Four spacers carry a pressure chamber of about 32 kg above a 5 mm steel bed plate and keep its cold out of that plate; with 40 machines a year, 160 are needed. They stand on a 212 mm circle between the plate and the flat steel ring under the chamber, whose underside must lie 25 mm above the plate so that the chamber's rim comes 1 mm above the deck. A stainless M8 screw passes up through a Ø9 hole in plate and ring on each spacer's axis into the chamber's underside and clamps the joint; the plate's middle opening ends 18 mm inward of that axis and the ring's edge lies 14 mm outward, while the ring can be at −15 °C with the plate at 22 °C.

A spacer here has to be stiff under a clamped screw and still a poor conductor. Phenolic laminate is both: a soft plastic would creep and let the screw go slack, and metal would drain the chamber's cold into the bed.

The section is π/4 × (20² − 9²) = 250 mm². Across 37 K and 25 mm of length, laminate at 0.3 W/mK passes 0.3 × 0.00025 × 37/0.025 = 0.11 W. Mild steel at 50 W/mK would pass 18.5 W through each spacer, and the plate round it would sweat.

The screw passes more than the laminate. From its head to the chamber it crosses 5 + 25 + 8 = 38 mm, and stainless steel at 15 W/mK with the full 50 mm² of Ø8 lets through 15 × 0.00005 × 37/0.038 = 0.73 W. Each foot thus leaks up to 0.84 W. The plate's opening lies so near that little more than half a circle of steel feeds the foot. Spreading over half a circle from the screw's head to 200 mm out in the 5 mm plate, this cools the steel there by up to 0.84 × ln(200/6.5)/(π × 50 × 0.005) = 3.7 K, too little to make it sweat in an ordinary room.

Ø20 lies wholly on both faces, with 8 mm to spare at the plate's opening and 4 mm at the ring's edge. The weight is only 32 × 9.81/4 = 78 N each. The Ø9 bore clears the M8 screw.

It is turned and drilled from rod, then faced to 25 mm, because this length sets the height of the chamber's rim over the deck.

CAD program (build123d, mm):

```python
"""Chamber spacer."""

from build123d import *

M3, M4, M5, M6, M8, M16 = (3, 0.5), (4, 0.7), (5, 0.8), (6, 1), (8, 1.25), (16, 2)
M14_FINE = (14, 1)
M20_FINE = (20, 1)
M22_FINE = (22, 1.5)
CLEAR = {M3: 3.4, M4: 4.5, M5: 5.5, M6: 6.6, M8: 9, M16: 17, M14_FINE: 14.5, M20_FINE: 20.5, M22_FINE: 22.3}
DECK_Z = 930
PLATE_T = 2
DECK_TOP = DECK_Z + PLATE_T
BED_TOP = 830
CHAMBER_TOP = DECK_TOP + 1
CHAMBER_H = 70
JACKET_T = 8
SPACER_D, SPACER_H = 20, CHAMBER_TOP - CHAMBER_H - JACKET_T - BED_TOP
LOW, CUT = (Align.CENTER, Align.CENTER, Align.MIN), Mode.SUBTRACT
HERE = Location()


def out(at, z):
    return at * Pos(0, 0, z)


def rod(d, z0, z1, *places, mode=Mode.ADD):
    with Locations(*[out(at, z0) for at in places or [HERE]]):
        Cylinder(d / 2, z1 - z0, align=LOW, mode=mode)


def bore(d, z0, z1, *places):
    rod(d, z0, z1, *places, mode=CUT)


d = SPACER_D
hole = CLEAR[M8]
t = SPACER_H

with BuildPart() as ring:
    rod(d, 0, t)
    bore(hole, 0, t)

result = ring.part
```
